A lengthwise wall in the frame of an indoor pallet-carrying robot. Positions are (along from mid-length, height above floor) in mm.
- Stands on floor plates at height 40; the deck lies on it at 315.
- End plates, 10 thick, have inner faces at ±608.5 and locate it at height 230.
- 10 mm cross plates meet it at ±75 and ±385, located at heights 90 and 180; outer ribs at ±385, height 265.
- Deck bars, 8 thick, lie flush with its top: one from −20 to 90, and one 40 wide at each end.
- Pivot stubs at (−280, 100) and (320, 100): four M8 screws on 62; a boring bar passes.
- A 96 mm round gearbox crosses at (0, 100) and moves 10 up and down. Its rubber skirt takes M4 screws at ±61, heights 55 and 150.
- Castors swing below 150 beyond ±390.
- Cables cross above 225 and need tying.
- Bending: 540 N m at mid-length; about 500 sideways at a pivot.
- 200 a year.

Nearly everything here is an outline or a hole in one plane, so I laser-cut the wall from 10 mm S235 and weld it in.

Each end has a 36 mm tab with 2 mm lead-in chamfers for the end plate. Cross plates and ribs plug into slots of 12 × 36.4, which take 10 mm plate with its rolling tolerance. The lower slots at ±385 break out through the wall's edge at ±390: they are open notches, 11 deep. The closed slots above them, at height 180, keep the plate from sliding out endways, and the welding fixture sets it upright. The top is notched 8 mm deep for the deck bars. In notches just as wide as the bars, 110 and 40, a bar slightly over size wouldn't drop in. So each has 1 mm of play: the middle notch is 111 wide, from −20.5 to 90.5, and the end ones are 41, starting at ±567.5.

The gearbox opening is 108 wide and reaches height 165. That leaves 6 mm at each side, and 7 above the gearbox at the top of its travel. Over it 142 mm of wall remain below the deck bar: 540,000/(10 × 142²/6) = 16 MPa. The thickness is there for the pivots' sideways moments.

Beyond ±390 the lower edge rises to 150 for the castors. Four cable windows, 62 high, have 12 mm corner radii. Rows of 10 mm holes take cable ties. At each pivot a 34 mm hole passes the boring bar, with four 9 mm holes round it.

The model, in FreeCAD:

```python
"""Long wall."""

import math
import FreeCAD as App
import Part
from FreeCAD import Vector

SIDES = (1, -1)  # towards either end of the wall
CLEAR = {3: 3.4, 4: 4.5, 5: 5.5, 6: 6.6, 8: 9, 10: 11}  # clearance holes, ISO 273 medium


def pair(x, y):
    return [(x, y), (-x, y)]


def ring(d, count, start=0):
    turns = [math.radians(start + 360 * k / count) for k in range(count)]
    return [(d / 2 * math.cos(a), d / 2 * math.sin(a)) for a in turns]


def grid(across, rows, pitch, row_pitch=0):
    return [((i - (across - 1) / 2) * pitch, (j - (rows - 1) / 2) * row_pitch) for j in range(rows) for i in range(across)]


def about(centre, points):
    return [(centre[0] + x, centre[1] + y) for x, y in points]


LENGTH = 1340
HEIGHT = 320
BODY_Y = 620
SKIN, THIN, PLATE = 1.5, 5, 10  # sheet thicknesses
FACE_Y = BODY_Y - SKIN
INNER_Y = FACE_Y - PLATE
DECK_Z = HEIGHT - THIN
WHEEL_D = 200
AXLE_Z = WHEEL_D / 2
CASTOR_H = 140
PIVOT_YS = (-280, 320)
STUB_BOLTS = ring(62, 4, 45)
BAR_WAY = 34
BELLY = 30
FLOOR_Z = BELLY + PLATE
RAIL_W, RAIL_T = 40, 8
RAIL_Z = DECK_Z - RAIL_T
BRIDGE_Y = (-20, 90)
RAIL_PLAY = 1  # in each top notch, so that a deck bar slightly over size drops in
TUNNEL_TOP = 165
TUNNEL_MOUTH = 54
SKIRT_SCREWS = pair(61, -45) + pair(61, 50)
BULKHEAD_YS = (-385, -75, 75, 385)
RIB_Y = BULKHEAD_YS[-1]
ARCH_Y, ARCH_Z = RIB_Y + PLATE / 2, CASTOR_H + PLATE
TAB, TAB_LEAD, TAB_SLOT = 36, 2, (12, 36.4)  # a slot takes plate up to the 10.9 of EN 10029; the welding fixture sets it across
BULKHEAD_TABS, RIB_TAB, WALL_TAB = (90, 180), 265, 230
WINDOW_R = 12
WAY_Z = (232, 294)  # cable ways in walls, ribs and bulkheads
WALL_WAYS = [(105, 362), (408, 560)]
WALL_TIES = about((0, 190), grid(12, 2, 100, 2 * PLATE))  # pairs of holes for cable ties


def span(x0, x1, y0, y1, radius=0):
    block = Part.makeBox(abs(x1 - x0), abs(y1 - y0), PLATE, Vector(min(x0, x1), min(y0, y1), 0))
    if radius:
        corners = [e for e in block.Edges if e.BoundBox.ZLength > PLATE / 2]
        block = block.makeFillet(radius, corners)
    return block


def window(x0, x1, y0, y1, radius=WINDOW_R):
    return span(x0, x1, y0, y1, radius)


def tabs(x0, x1, z):
    """A strip that ends in a tab each way, with lead-in chamfers."""
    low, high = z - TAB / 2, z + TAB / 2
    points = [(x0, low + TAB_LEAD), (x0 + TAB_LEAD, low), (x1 - TAB_LEAD, low), (x1, low + TAB_LEAD),
              (x1, high - TAB_LEAD), (x1 - TAB_LEAD, high), (x0 + TAB_LEAD, high), (x0, high - TAB_LEAD)]
    outline = Part.makePolygon([Vector(x, y, 0) for x, y in points + points[:1]])
    return Part.Face(outline).extrude(Vector(0, 0, PLATE))


def tab_slots(centres):
    w, h = TAB_SLOT
    return [span(x - w / 2, x + w / 2, y - h / 2, y + h / 2) for x, y in centres]


def holes(points, d):
    return [Part.makeCylinder(d / 2, PLATE, Vector(x, y, 0)) for x, y in points]


WALL_BOLTS = [p for y in PIVOT_YS for p in about((y, AXLE_Z), STUB_BOLTS)]
WALL_TAPS = {4: about((0, AXLE_Z), SKIRT_SCREWS)}


def tapped(taps):
    return [hole for thread, points in taps.items() for hole in holes(points, thread)]


def make_long_wall():
    wall = span(-INNER_Y, INNER_Y, FLOOR_Z, DECK_Z)
    wall = wall.fuse(tabs(-FACE_Y, FACE_Y, WALL_TAB)).removeSplitter()

    cuts = [
        window(-TUNNEL_MOUTH, TUNNEL_MOUTH, 0, TUNNEL_TOP, 2 * WINDOW_R),
        window(BRIDGE_Y[0] - RAIL_PLAY / 2, BRIDGE_Y[1] + RAIL_PLAY / 2, RAIL_Z, HEIGHT, 0),
    ]
    for s in SIDES:
        cuts.append(window(s * ARCH_Y, s * LENGTH, 0, ARCH_Z))
        cuts.append(window(s * (INNER_Y - RAIL_W - RAIL_PLAY), s * LENGTH, RAIL_Z, HEIGHT, 0))
        for y0, y1 in WALL_WAYS:
            cuts.append(window(s * y0, s * y1, *WAY_Z))
    cuts += tab_slots([(y, z) for y in BULKHEAD_YS for z in BULKHEAD_TABS] + pair(RIB_Y, RIB_TAB))
    cuts += holes([(y, AXLE_Z) for y in PIVOT_YS], BAR_WAY)
    cuts += holes(WALL_BOLTS, CLEAR[8])
    cuts += holes(WALL_TIES, PLATE)
    cuts += tapped(WALL_TAPS)
    return wall.cut(cuts).removeSplitter()


result = make_long_wall()
Part.show(result)
```
